A hand pipette has a polypropylene handle with a shallow recess in front for a soft pad. Design the pad. Sizes are from the handle's upright axis and the pad's mid-height.

- Handle surface round the recess: 12.3 mm radius. Recess floor: 11.5 mm radius.
- A swell rises from the floor: a tube of 8.2 mm radius, its centre line 5.1 mm in front of the axis at mid-height and curving back at 98.3 mm radius.
- Opening: 60 mm tall. Its side edges lie 4.5 mm in front of the axis over the middle 34 mm, then curve in to the ends.
- The palm and fingers hold it for hours, often in wet gloves.
- No gap may hold liquid. It is wiped with 70% ethanol and steamed at 121 °C for 20 minutes.
- 20,000 a year.

Wet gloves ask for a soft surface, and the ban on gaps rules out a pad that is slipped or glued on. I mould a steam-proof TPE straight onto the polypropylene as a second shot, so the recess itself forms the underside.

The outside is a bowed surface that stands 16.8 mm in front of the axis at mid-height. Over the swell this makes the pad 3.5 mm thick. It thins to about 1 mm at the edges, where it comes out nearly flush with the handle, so there is no lip to peel and the melt still has a section to fill.

Four cross ribs, 2.2 mm wide and 13 mm apart, stand 0.5 mm proud to stop the hand sliding down. Their edges are rounded by 0.3 mm for comfort and wiping.

The part in CadQuery (millimetres):

```python
"""Grip."""

import cadquery as cq

ACROSS = 15  # more than half the handle's width
FRONT_R = 12.3
GRIP_X = -16.8
GRIP_R = 11.7
BULGE_R = 110
GRIP_EDGE_X, GRIP_TIP_X, GRIP_L, GRIP_STRAIGHT = -4.5, -13, 61, 34
RIB_Z, RIB_PITCH, RIB_ENDS, RIB_W, RIB_H = -20.5, 13, (-11, -8, -8, -11), 2.2, 0.5
INLAY, SKIN = 0.8, 3.5


def bowed_tube(r):
    return (
        cq.Workplane("XY", origin=(GRIP_X + BULGE_R, 0, 0))
        .transformed(rotate=(0, -20, 0))
        .moveTo(GRIP_R - BULGE_R, 0)
        .circle(r)
        .revolve(40, (0, 0, 0), (0, 1, 0))
    )


def grip_zone():
    """All that lies within the grip's outline, outside the floor of its recess."""
    return (
        cq.Workplane("XZ")
        .moveTo(GRIP_EDGE_X, 0)
        .lineTo(GRIP_EDGE_X, GRIP_STRAIGHT / 2)
        .tangentArcPoint((GRIP_TIP_X, GRIP_L / 2), relative=False)
        .lineTo(GRIP_X - 2, GRIP_L / 2)
        .lineTo(GRIP_X - 2, 0)
        .close()
        .extrude(ACROSS, both=True)
        .mirror("XY", union=True)
        .cut(cq.Workplane("XY").cylinder(2 * GRIP_L, FRONT_R - INLAY))
        .cut(bowed_tube(GRIP_R - SKIN))
    )


ribs = (
    cq.Workplane("XZ")
    .pushPoints([(x - GRIP_R / 2, RIB_Z + k * RIB_PITCH) for k, x in enumerate(RIB_ENDS)])
    .slot2D(GRIP_R, RIB_W)
    .extrude(ACROSS, both=True)
    .intersect(bowed_tube(GRIP_R + RIB_H))
    .faces("%TORUS")
    .edges()
    .fillet(0.3)
)

result = ribs.union(bowed_tube(GRIP_R)).intersect(grip_zone())
```
